At a robot's elbow the forearm has to stand clear of the upper arm, because an end stop 12.5 mm thick turns in the gap. Design the piece that joins forearm and elbow bearing across that gap.

Requirements:
- Bearing inner ring: bore 35, end face out to Ø62, eight M4 threads on Ø45. Beyond Ø62 the outer ring stands still.
- Forearm: its face lies 13.5 mm from the bearing's face and has a recess of Ø58, 2 deep. Eight M4 screws come through it into the bearing.
- A cable with an 11.3 x 6.4 mm plug passes through the middle.
- The forearm's rod pulls off-centre: 90 N m of tilt at worst.
- Forearm and bearing must share one axis.
- 200 a year, dry and indoors.

Concentricity matters most, so this is a turned ring with both locating diameters cut in one chucking. A spigot 3 mm long enters the bearing's bore; the Ø58 rim enters the forearm's recess. Each has 0.04 mm of play.

The body is 15.5 mm long: 13.5 for the gap and 2 in the recess. That leaves the end stop 1 mm clear of the bearing. At Ø58 the rim bears on the inner ring only.

The eight screws pass straight through, so the hub needs no threads. Under 90 N m the most loaded one sees 4 × 90 / (8 × 0.045) = 1000 N, which a tightened M4 screw holds without the joint opening. The ring itself is hardly stressed, so aluminium will do. A Ø30 bore lets the plug through and still leaves the spigot a 2.5 mm wall.

CAD program (CadQuery, mm):

```python
"""Elbow hub."""

import cadquery as cq

CLEARANCE = {2.5: 2.9, 3: 3.4, 4: 4.5, 5: 5.5, 6: 6.6, 8: 9}

EDGE = 1  # chamfer round the links
LEAD = 0.5
FIT = 0.04  # play of a slip fit, off the shaft
PILOT = 2  # depth of a centring recess

ELBOW_BEARING_BORE, ELBOW_BEARING_WIDTH = 35, 15  # sealed cross roller RU66UU
ELBOW_INNER_PCD = 45
ELBOW_INNER_COUNT = 8

NEAR_GEAR_REACH = 29  # size 20
FAR_GEAR_REACH = 36  # size 25
NEAR_SEAT = -66
FAR_SEAT = 67
UPPER_T = 35
UPPER_X = FAR_SEAT - FAR_GEAR_REACH + PILOT
ELBOW_SEAT = 1.5
ELBOW_SEAT_Z = UPPER_T - ELBOW_SEAT
CRANK_T = 10
CRANK_X = NEAR_SEAT + NEAR_GEAR_REACH - PILOT + CRANK_T  # far face of crank and forearm
ELBOW_X = UPPER_X - ELBOW_SEAT_Z  # the face that the elbow bearing lies on
ELBOW_HUB_D, ELBOW_HUB_BORE, ELBOW_HUB_SPIGOT = 58, 30, 3
ELBOW_HUB_T = ELBOW_X - ELBOW_BEARING_WIDTH - CRANK_X + PILOT

result = (
    cq.Workplane("XY")
    .circle((ELBOW_HUB_D - FIT) / 2)
    .extrude(ELBOW_HUB_T)
    .faces("|Z")
    .edges()
    .chamfer(LEAD)
    # spigot
    .faces("<Z")
    .workplane(origin=(0, 0, 0))
    .circle((ELBOW_BEARING_BORE - FIT) / 2)
    .extrude(ELBOW_HUB_SPIGOT)
    # bore
    .faces(">Z")
    .workplane(origin=(0, 0, ELBOW_HUB_T))
    .hole(ELBOW_HUB_BORE)
    .faces("<Z")
    .edges()
    .chamfer(LEAD)
    .faces(">Z")
    .edges(cq.selectors.RadiusNthSelector(0))
    .chamfer(EDGE)
    # screw holes
    .faces(">Z")
    .workplane(origin=(0, 0, ELBOW_HUB_T))
    .polarArray(ELBOW_INNER_PCD / 2, 0, 360, ELBOW_INNER_COUNT)
    .hole(CLEARANCE[4])
)
```
